On each flank of a toy rover one visible gear drives a road wheel and an idler. 200,000 are needed a year.

Distances are outboard from the rover's centre plane.
- Shaft: steel hexagon, 2.5 mm across flats, ending at 17.0.
- Road wheel: 14 teeth, module 0.8, axis 15.2 mm away, teeth from 18.4 to 22.0. Beyond 22.0 its back, 7.3 mm in radius, overlaps the gear.
- Idler: 13 teeth, 14.8 mm away, from 18.4 to 21.3.
- Ratio to the wheel: 24 to 14.
- Body bore: 5.65 mm at 19.9, tapering 0.7 degrees a side to 11.5.
- Round that bore two snap hooks reach 19.6, inner faces 2.9 mm from the axis, barbs 0.35 mm. Once the gear is in, they must not be able to let go.
- A fixed hub, 11 mm across, reaches 18.4.
- Stall torque: 22 mNm.
- A child pushes it on with under 50 N. It should look mechanical.

Acetal, because the teeth run dry in view and the hub turns in a plastic bore. The ratio sets 24 teeth, 19.2 mm on the pitch circle. At stall they push with 22 / 9.6 = 2.3 N, some 4 MPa at the root, so strength is no issue.

The teeth span 18.2 to 21.3 mm, and a disc on the face reaches 21.6. That stays inside the wheel's back at 22.0, which then keeps the gear from working off. The rear is hollowed to 14.4 mm across, as deep as 19.9, to clear the fixed hub and the hooks.

The hub is 5.4 mm with the same 0.7 degree taper as its bore, so the play is 0.25 mm all along. It passes 0.2 mm inside the hooks, less than their 0.35 mm barbs, and locks them.

The hexagon's flats drive. Three crush ribs over 4 mm only grip, at about 30 N. Four imitation screw heads dress the face.

The part in build123d (millimetres):

```python
"""Side gear."""

from functools import cache
from math import acos, copysign, cos, degrees, pi, radians, sin, tan
from build123d import *

def polar(centre, radius, angle):
    return (centre[0] + radius * cos(radians(angle)), centre[1] + radius * sin(radians(angle)))


DRAFT = 0.7
BITE = 0.2  # crush edges and ribs, on the diameter: twice a moulding's tolerance
LEAD = 0.3  # lead-in chamfers
SEAT_D = 2.5
PEG_D = SEAT_D + BITE
BACKLASH = 0.18  # of the module, for each pair
COARSE = 0.8
SIDE_TEETH = 24
GEAR_IN, GEAR_BEVEL, GEAR_OUT, GEAR_FACE, GEAR_EYE_FLOOR = 18.2, 20.8, 21.3, 21.6, 18.1
GEAR_WEB = 19.9
GEAR_HUB_IN = 11.2
GEAR_HUB_D = 5.4
GEAR_FACE_D, GEAR_EYE_D, DUMMY_SCREWS, DUMMY_CIRCLE_R, DUMMY_R = 15.8, 3.6, 4, 4.7, 1.7
HEX_AF = 2.5
HEX_LENGTH = 34
HEX_PLAY = 0.1
HEX_RIB_LENGTH = 4
ADD = Mode.ADD
CUT = Mode.SUBTRACT


def outline(points, corner=0, grow=0):
    """A polygon, moved outward by grow, with rounded corners."""
    with BuildSketch() as sketch:
        Polygon(*points, align=None)
        if grow:
            offset(amount=grow, kind=Kind.INTERSECTION)
        if corner:
            fillet(sketch.vertices(), corner)
    return sketch.sketch


def hexagon(across_flats, angle=0):
    return outline([polar((0, 0), across_flats / 2 / cos(pi / 6), angle + 60 * k) for k in range(6)])


def gear_outline(module, teeth, shift=0, addendum=1):
    """Involute teeth of 20 degrees; one tooth points along x."""
    pressure = radians(20)
    pitch = module * teeth / 2
    base, tip, root = pitch * cos(pressure), pitch + module * (addendum + shift), pitch - module * (1.25 - shift)
    foot = max(base, root)

    def flank(radius, tooth, side):
        roll = acos(min(base / radius, 1))
        half = (pi / 2 + 2 * shift * tan(pressure) - BACKLASH / 2) / teeth + tan(pressure) - pressure - tan(roll) + roll
        return polar((0, 0), radius, 360 * tooth / teeth + side * degrees(half))

    rim = []
    for k in range(teeth):
        for side in (-1, 1):
            rim.append(Edge.make_three_point_arc(*(flank(r, k, side) for r in (foot, (foot + tip) / 2, tip))))
            if root < base:
                rim.append(Edge.make_line(flank(root, k, side), flank(foot, k, side)))
        rim += [Edge.make_line(flank(tip, k, -1), flank(tip, k, 1)), Edge.make_line(flank(root, k, 1), flank(root, k + 1, -1))]
    return Face(Wire(rim))


def prism(sketch, start, end, draft=0, plane=Plane.XY):
    """The sketch drawn out from start to end along the plane's normal; with draft it narrows on the way."""
    base, way = plane.offset(start), plane.z_dir * copysign(1, end - start)
    solid = Solid.extrude(base * sketch.face(), way * abs(end - start))
    if draft:
        walls = [face for face in solid.faces() if abs(face.normal_at().dot(way)) < 0.5]
        solid = solid.draft(walls, Plane(base.origin, z_dir=way), draft)
    return solid


def block(sketch, start, end, draft=0, plane=Plane.XY, mode=ADD):
    add(prism(sketch, start, end, draft, plane), mode=mode)


def turned(profile, at=(0, 0), plane=Plane.XY, mode=ADD):
    """A profile of (radius, height) revolved about the plane's normal at that point."""
    add(plane * Pos(at) * Solid.revolve(Plane.XZ * outline(profile).face(), 360, Axis.Z), mode=mode)


def boss(at, d, start, end, draft=0, plane=Plane.XY, mode=ADD):
    turned([(0, start), (d / 2, start), (d / 2 - abs(end - start) * tan(radians(draft)), end), (0, end)], at, plane, mode)


def hole(at, d, start, end, draft=0, plane=Plane.XY):
    boss(at, d, start, end, draft, plane, CUT)


def peg(at, start, end, d=PEG_D, plane=Plane.XY, draft=0):
    """A peg with a lead-in at its end."""
    tip = d / 2 - abs(end - start) * tan(radians(draft))
    turned([(0, start), (d / 2, start), (tip, end - copysign(LEAD, end - start)), (tip - LEAD, end), (0, end)], at, plane)


def crush_rib(tip, way, height=0.3):
    """The section of a sharp rib that points that way."""
    return outline([tip, *(polar(tip, -height / cos(pi / 6), way + side) for side in (-30, 30))])


@cache
def make_side_gear():
    tip, floor = COARSE * (SIDE_TEETH / 2 + 1), HEX_LENGTH / 2
    with BuildPart() as gear:
        block(gear_outline(COARSE, SIDE_TEETH), GEAR_IN, GEAR_OUT)
        turned([(tip - 2, GEAR_OUT), (tip + 0.1, GEAR_BEVEL), (tip + 0.1, GEAR_OUT)], mode=CUT)
        boss((0, 0), GEAR_FACE_D, GEAR_OUT, GEAR_FACE)
        hole((0, 0), 14.4, GEAR_IN, GEAR_WEB, 6)
        # the hub slides on the shaft and is driven by its flats; three ribs grip it with 30 N, and the road wheel shuts the gear in
        peg((0, 0), GEAR_WEB, GEAR_HUB_IN, GEAR_HUB_D, draft=DRAFT)
        block(hexagon(HEX_AF + HEX_PLAY), GEAR_HUB_IN, floor, mode=CUT)
        for way in (30, 150, 270):
            block(crush_rib(polar((0, 0), (HEX_AF - BITE) / 2, way), way + 180), floor, floor - HEX_RIB_LENGTH)
        turned([(0, GEAR_HUB_IN), (1.7, GEAR_HUB_IN), (1.2, GEAR_HUB_IN + 0.5), (0, GEAR_HUB_IN + 0.5)], mode=CUT)
        hole((0, 0), GEAR_EYE_D, GEAR_FACE, GEAR_EYE_FLOOR, DRAFT)
        # imitation screw heads
        for at in (polar((0, 0), DUMMY_CIRCLE_R, 360 * k / DUMMY_SCREWS) for k in range(DUMMY_SCREWS)):
            turned([(0, GEAR_FACE), (DUMMY_R, GEAR_FACE), (DUMMY_R, GEAR_FACE - 0.5), (1.35, GEAR_FACE - 0.5), (1, GEAR_FACE - 0.1), (0, GEAR_FACE - 0.1)], at, mode=CUT)
            with Locations((*at, GEAR_FACE)):
                Box(DUMMY_R, 0.5, 0.9, mode=CUT)
                Box(0.5, DUMMY_R, 0.9, mode=CUT)
    return gear.part


result = make_side_gear()
```
